This part carries the panning neck of a table tennis robot, and the servo that turns it, inside a column. Datum: pan axis, y rearward, z from the robot's feet.

- Two ball bearings, 50 x 65 x 7, lower faces at z 338 and 367. They carry 14 N at 68 mm from the axis.
- Servo: 40 x 20 mm body, output at y -48.75, flange seat at z 364, holes at x -14 and 34, 5 mm either side of the output. Stall gives 4.4 N m on the neck.
- The neck's gear, z 375 to 383, has end blocks out to radius 36.4, with outer faces 54 degrees either side of its middle, which looks forward. Stop them about 3 degrees past 25 each way.
- The column clamps 3 mm ears at x ±52, y -25, z 345 and 372, with 3.5 mm screws along y.
- A 5 mm cable and three 1.3 mm leads are tied to this part at z 344, by a tie whose loop is 14 mm inside and centred on y 45.5.
- Room: 62 mm to each side, 68 mm forward.
- 3,000 a year.

Gear mesh and bearings must keep their distance under 4.4 N m, so one stiff piece holds both. I mould it in PA6-GF30. Moulded bores would not be round enough for bearings, so both seats keep 0.3 mm of stock on the radius and are bored to 64.93 mm, a light press fit.

The seats open up and down, with a shoulder between them. At 29 mm spacing, the overhung 0.95 N m puts only about 33 N on each bearing.

A 3 mm deck joins the bearing barrel to the servo's window, which has a notch for the lead. Four bosses under the deck take the servo's screws. Ears stand above and below the deck at each side, and webs brace the upper ones. Two posts on the deck stop the gear's blocks; at stall they take about 4.4 / 0.035 = 125 N. At the back, a post with a wide head keeps the cable tie from slipping off.

CAD program (FreeCAD, mm):

```python
"""Pan housing."""

import math
import FreeCAD as App
import Part
from FreeCAD import Vector

DRAFT = 0.6
GRIP = 0.07
SMALL_PILOT = 2.3
SMALL_BOSS = 6.2
LARGE_CLEAR = 3.9
EAR = 3
DECK_SCREW_X, DECK_SCREW_Z, DECK_EAR_Y = 52, (345, 372), -25
MODULE = 1.5
PINION_TEETH = 19
SECTOR_TEETH = 46
GEAR_WIDTH = 8
GEAR_CENTRES = MODULE * (PINION_TEETH + SECTOR_TEETH) / 2
SERVO_HOLES = [(x, y) for x in (-14, 34) for y in (-5, 5)]  # standard servo, 48 x 10
PINION_Z = 11
SERVO_WINDOW = [(-10.3, -10.3), (30.3, -10.3), (30.3, 10.3), (-10.3, 10.3), (-10.3, 3.3), (-12.4, 3.3, 1), (-12.4, -3.3, 1), (-10.3, -3.3)]  # with a notch that grommet and lead pass
DECK_TOP, DECK = 364, 3
BEARING_OUTSIDE = 65
BEARING_WIDTH = 7
BEARING_Z = (338, 367)
SEAT, SEAT_STOCK = BEARING_OUTSIDE - GRIP, 0.3
PAN_GEAR_Z = DECK_TOP + PINION_Z
STOP_R = (33.3, 36.4)
STOP_POST = (-4.9, 6)
TIE_Z = 344
TIE_NOTCH = 3
TIE_POST, TIE_HEAD = (38.5, 45), 16  # the post's front and back, and its head's width


def lean(height):
    return height * math.tan(math.radians(DRAFT))


def rect(u0, u1, v0, v1, z):
    return Part.makePolygon([Vector(u0, v0, z), Vector(u1, v0, z), Vector(u1, v1, z), Vector(u0, v1, z), Vector(u0, v0, z)])


def sketch(corners, z):
    """A face through corners (u, v) or (u, v, radius)."""
    points = [Vector(c[0], c[1], z) for c in corners]
    turns = []
    for k, corner in enumerate(corners):
        tip = points[k]
        come = (tip - points[k - 1]).normalize()
        go = (points[(k + 1) % len(points)] - tip).normalize()
        if len(corner) > 2:
            r, half = corner[2], come.getAngle(go) / 2
            reach = r * math.tan(half)
            turns.append([tip - come * reach, tip + (go - come).normalize() * (r / math.cos(half) - r), tip + go * reach])
        else:
            turns.append([tip])
    edges = []
    for turn, after in zip(turns, turns[1:] + turns[:1]):
        if len(turn) == 3:
            edges.append(Part.Arc(*turn).toShape())
        edges.append(Part.makeLine(turn[-1], after[0]))
    return Part.Face(Part.Wire(edges))


def block(start, end, u0, u1, v0, v1):
    """The rectangle drawn along z, narrowing from start to end by the draft."""
    u0, u1 = sorted((u0, u1))
    inset = lean(abs(end - start))
    return Part.makeLoft([rect(u0, u1, v0, v1, start), rect(u0 + inset, u1 - inset, v0 + inset, v1 - inset, end)], True, True)


def tie_lane():
    """Round the tie's post, where the cavity reaches down to its head."""
    return block(DECK_TOP, TIE_Z - TIE_NOTCH / 2 - DECK, -TIE_HEAD / 2 - 2, TIE_HEAD / 2 + 2, TIE_POST[0], TIE_POST[1] + 3)


def tie_post():
    (front, back), head = TIE_POST, TIE_Z - TIE_NOTCH / 2
    post = [block(head - DECK, top, -half, half, front - 1, back).common(tie_lane()) for top, half in ((DECK_TOP, 2.2), (head, TIE_HEAD / 2))]
    return post + [block(DECK_TOP - DECK, end, -1.3, 1.3, 33, front + 2) for end in (DECK_TOP, head + TIE_NOTCH)]


low, high, under, seat = BEARING_Z[0], BEARING_Z[1] + BEARING_WIDTH, DECK_TOP - DECK, SEAT / 2 - SEAT_STOCK
servo = [(x, y - GEAR_CENTRES) for x, y in SERVO_HOLES]

deck = sketch([(-58, -30, 3), (-22, -62, 6), (41, -62, 4), (58, -30, 3), (58, -18, 3), (28, 18), (-28, 18), (-58, -18, 3)], under).extrude(Vector(0, 0, DECK))
solids = [
    Part.makeCone(35, 35.3, under - low, Vector(0, 0, low)),
    Part.makeCylinder(35.3, DECK, Vector(0, 0, under)),
    Part.makeCone(35.3, 35.15, high - DECK_TOP, Vector(0, 0, DECK_TOP)),
]
for side in (-1, 1):
    ear = DECK_EAR_Y - EAR / 2, DECK_EAR_Y + EAR / 2
    solids += [
        block(under, DECK_SCREW_Z[0] - 6, side * 21, side * 57.5, *ear),
        block(DECK_TOP, DECK_SCREW_Z[1] + 6, side * 40, side * 57.5, *ear),
        block(DECK_TOP, DECK_SCREW_Z[1] + 6, side * 40.5, side * 43.5, DECK_EAR_Y, -4),
        block(DECK_TOP, PAN_GEAR_Z + GEAR_WIDTH - 1, side * STOP_R[0], side * (STOP_R[1] + 0.3), *STOP_POST),
    ]
solids += tie_post()
solids += [Part.makeCone(SMALL_BOSS / 2, SMALL_BOSS / 2 + lean(5), 5, Vector(x, y, under - 5)) for x, y in servo]
body = deck.multiFuse(solids).removeSplitter()

bore = [
    Part.makeCone(seat + 1, seat, 1, Vector(0, 0, low)),
    Part.makeCone(31.25, 31, BEARING_Z[1] - low - BEARING_WIDTH, Vector(0, 0, low + BEARING_WIDTH)),
    Part.makeCone(seat, seat + 1, 1, Vector(0, 0, high - 1)),
]
bore += [Part.makeCylinder(SEAT / 2, BEARING_WIDTH, Vector(0, 0, z)) for z in BEARING_Z]

window = sketch(SERVO_WINDOW, under - 6).extrude(Vector(0, 0, DECK + 6)).translated(Vector(0, -GEAR_CENTRES, 0))
holes = [Part.makeCylinder(SMALL_PILOT / 2, DECK + 5, Vector(x, y, under - 5)) for x, y in servo]
holes += [Part.makeCylinder(LARGE_CLEAR / 2, 6, Vector(side * DECK_SCREW_X, DECK_EAR_Y - 3, z), Vector(0, 1, 0)) for side in (-1, 1) for z in DECK_SCREW_Z]

for tool in bore + [window] + holes:
    body = body.cut(tool)

result = body.removeSplitter()
Part.show(result)
```
